Behind the elbow of a training robot is the opening through which a motor is fitted, and it needs a removable cover against dust and fingers. Four M3 threads, 5 mm deep, stand in the casting's flat rear face at the corners of a rectangle 89 mm wide and 70 high; its centre is the datum. The opening runs from 32 mm right to 41.5 mm left of it, and from 27 below to 46 above. The face stays flat to at least 48 mm above the datum. The motor's tail stops 3.5 mm inside the face. Nothing loads the cover beyond a hand leaning on it. Yearly need: 300.

A flat face and a motor that stays behind it need no more than a flat plate. It is laser cut from 2 mm 5052 aluminium and painted, with no tooling and no bends.

The plate measures 96 × 92 mm with 4 mm corners. It sits 2 mm above the middle of the screws, because the opening reaches high: it laps the upper edge by 2 mm and still stays on the flat face. At the sides it laps by at least 6.5 mm, and below by 17.

Four plain 3.4 mm holes take M3 × 6 screws, which pass 2 mm of sheet and hold in 4 mm of thread without reaching the bottom.

CAD program (build123d, mm):

```python
"""Elbow rear cover.

It lies with its inner face on z = 0, outside up, and y points up the casting. The origin is the plate's middle, 2 mm above the middle of the screws.
The heights in REAR_SPOTS (56, 126) and REAR_COVER (93) count from the elbow joint's axis, which lies 91 mm below the middle of the screws.
"""

import math
from collections import namedtuple
from build123d import *

X = Vector(1, 0, 0)
Z = Vector(0, 0, 1)
BOX_REAR = -81
PITCH = {3: 0.5, 4: 0.7, 5: 0.8, 6: 1, 10: 1, 32: 1.5, 50: 1, 70: 1}  # from M10 up these are fine threads
CLEAR = {3: 3.4, 4: 4.5, 5: 5.5, 6: 6.6}
COUNTERBORE = {3: 6, 4: 8, 5: 10, 6: 11}
REAR_COVER = (96, 92, 93)
REAR_COVER_T = 2
REAR_SPOTS = (44.5, 56, 126)
Holes = namedtuple("Holes", "kind spots way d depth m sink wide", defaults=(0, 0, 0))


def passing(m, spots, way, depth, sink=0, wide=0):
    return Holes("drill", spots, way, CLEAR[m], depth, m, sink, wide or COUNTERBORE[m])


def tapped(m, spots, way, depth, through=False):
    return Holes("tap through" if through else "tap", spots, way, m, depth, m)


def drilled_depth(holes):
    """A blind thread or reamed hole is drilled deeper than it is cut."""
    return holes.depth + {"tap": 2 * PITCH.get(holes.m, 0), "ream": 1, "ream in a jig": 0.5}.get(holes.kind, 0)


def core_size(holes):
    return {"tap": holes.d - PITCH.get(holes.m, 0), "ream": round(holes.d - 0.2, 1)}.get(holes.kind.split()[0], holes.d)


def drill(*table):
    """Cuts the holes of a table out of the part that is being built."""
    for holes in table:
        r, core, deep = holes.d / 2, core_size(holes) / 2, drilled_depth(holes)
        mouth = [(holes.wide / 2, 0), (holes.wide / 2, -holes.sink), (r, -holes.sink)] if holes.sink else [(r, 0)]
        end = [(core, -holes.depth), (core, -deep), (0, -deep - core * math.tan(math.radians(20)))] if deep > holes.depth else [(0, -deep)]
        outline = Wire.make_polygon([(a, 0, b) for a, b in [(0, 0), *mouth, (r, -holes.depth), *end]])
        with Locations(*[Plane(spot, z_dir=holes.way) for spot in holes.spots]):
            add(Solid.revolve(Face(outline), 360, Axis.Z), mode=Mode.SUBTRACT)


REAR_FACE = BOX_REAR + 1.5
ELBOW_REAR_THREADS = tapped(3, [(REAR_FACE, way * REAR_SPOTS[0], z) for way in (-1, 1) for z in REAR_SPOTS[1:]], -X, 5)
REAR_COVER_HOLES = passing(3, [(y, z - REAR_COVER[2], REAR_COVER_T) for _, y, z in ELBOW_REAR_THREADS.spots], Z, REAR_COVER_T)


def rear_cover_outline():
    with BuildSketch() as outline:
        RectangleRounded(*REAR_COVER[:2], 4)
    return outline.sketch


with BuildPart() as cover:
    extrude(rear_cover_outline(), amount=REAR_COVER_T)
    drill(REAR_COVER_HOLES)

result = cover.part
```
